- Job: holds the tether's socket at the back of a sewer crawler, and tips up so the tether can also pull from above.
- Hinge: two hollow 16 mm pins on one axis. Each reaches from outside to 9 mm from the middle and has an O-ring 12.3 mm from the middle. The tether's cores pass from the shell into the pins' 10 mm bores.
- Slot in the crawler's tail: 32.3 mm wide, its floor and front wall each 19.1 mm from the hinge axis. Tail metal stands beside the shell up to 24 mm behind the axis and 36 mm above it.
- Socket: thread M24 x 1.5, 12 mm long, under a hexagon 32 mm across flats, sealed by an O-ring 24 x 2. Its face belongs about 110 mm behind the hinge.
- Travel: level to 90 degrees up.
- Load: 900 N along the shell.
- Surroundings: sewage, grit, dragging on concrete.

A ball end of 38 mm turns in the slot with 0.1 mm to floor and front wall, so one shape serves the whole swing and the shell's straight side meets the tail at each end of it. Two flats bring the width to 32 mm and run to 44.5 mm behind the axis, clear of the tail.

The shell is turned from stainless 303, which bears dragging and sewage, and its flats and hinge bore are milled. It is 108 mm long from the axis. Behind the M24 thread it is bored to 22.5 mm, to give twelve cores room, then narrows to 16 mm toward the hinge. Between the wide bore and the flats 4.75 mm of wall remain.

The hinge bore has a lead-in at each side for the pins' O-rings. A recess 29.2 mm across and 1.5 deep in the end face squeezes the socket's 2 mm O-ring by a quarter.

CAD program (FreeCAD, mm):

```python
"""Connector shell. Its ball end turns on the hinge pins; z runs rearward."""

import FreeCAD as App
import Part
from FreeCAD import Vector

GROOVE_W = 2.6
GROOVE_DEEP = 1.5
LEAD_IN = 0.4
SHELL_D = 38
SHELL_L = 108
SHELL_FLAT = 16
HINGE_D = 16
SHELL_FLAT_L = 44.5
SOCKET_M = 24
SOCKET_THREAD = 12


def section(*corners):
    """Half section of a round piece from corners (diameter, z)."""
    points = [Vector(d / 2, 0, z) for d, z in corners]
    return Part.Face(Part.makePolygon(points + points[:1]))


def cutter(*corners):
    return section((0, corners[0][1]), *corners).revolve(Vector(0, 0, 0), Vector(0, 0, 1), 360)


def seat(d, depth):
    """A through hole with a lead-in at both ends."""
    return cutter(
        (d + 2 * LEAD_IN, 0),
        (d, -LEAD_IN),
        (d, LEAD_IN - depth),
        (d + 2 * LEAD_IN, -depth),
        (0, -depth),
    )


ball = Part.makeSphere(SHELL_D / 2)
body = cutter((SHELL_D, 0), (SHELL_D, SHELL_L - 1), (SHELL_D - 2, SHELL_L), (0, SHELL_L))
shell = ball.fuse(body).removeSplitter()

bore = cutter(
    (SOCKET_M, SHELL_L),
    (SOCKET_M, SHELL_L - SOCKET_THREAD - 3),
    (22.5, SHELL_L - SOCKET_THREAD - 3),
    (22.5, SHELL_L - 70),
    (16, SHELL_L - 72),
    (16, 0),
    (0, -4.8),
)
shell = shell.cut(bore)

# for the socket's O-ring
groove = Part.makeCylinder(SOCKET_M / 2 + GROOVE_W, GROOVE_DEEP, Vector(0, 0, SHELL_L - GROOVE_DEEP))
shell = shell.cut(groove)

for x in (-SHELL_D, SHELL_FLAT):
    flat = Part.makeBox(
        SHELL_D - SHELL_FLAT, 2 * SHELL_D, SHELL_D + SHELL_FLAT_L, Vector(x, -SHELL_D, -SHELL_D)
    )
    shell = shell.cut(flat)

hinge = seat(HINGE_D, 2 * SHELL_FLAT)
hinge.Placement = App.Placement(Vector(SHELL_FLAT, 0, 0), App.Rotation(Vector(0, 1, 0), 90))
shell = shell.cut(hinge)

result = shell.removeSplitter()
Part.show(result)
```
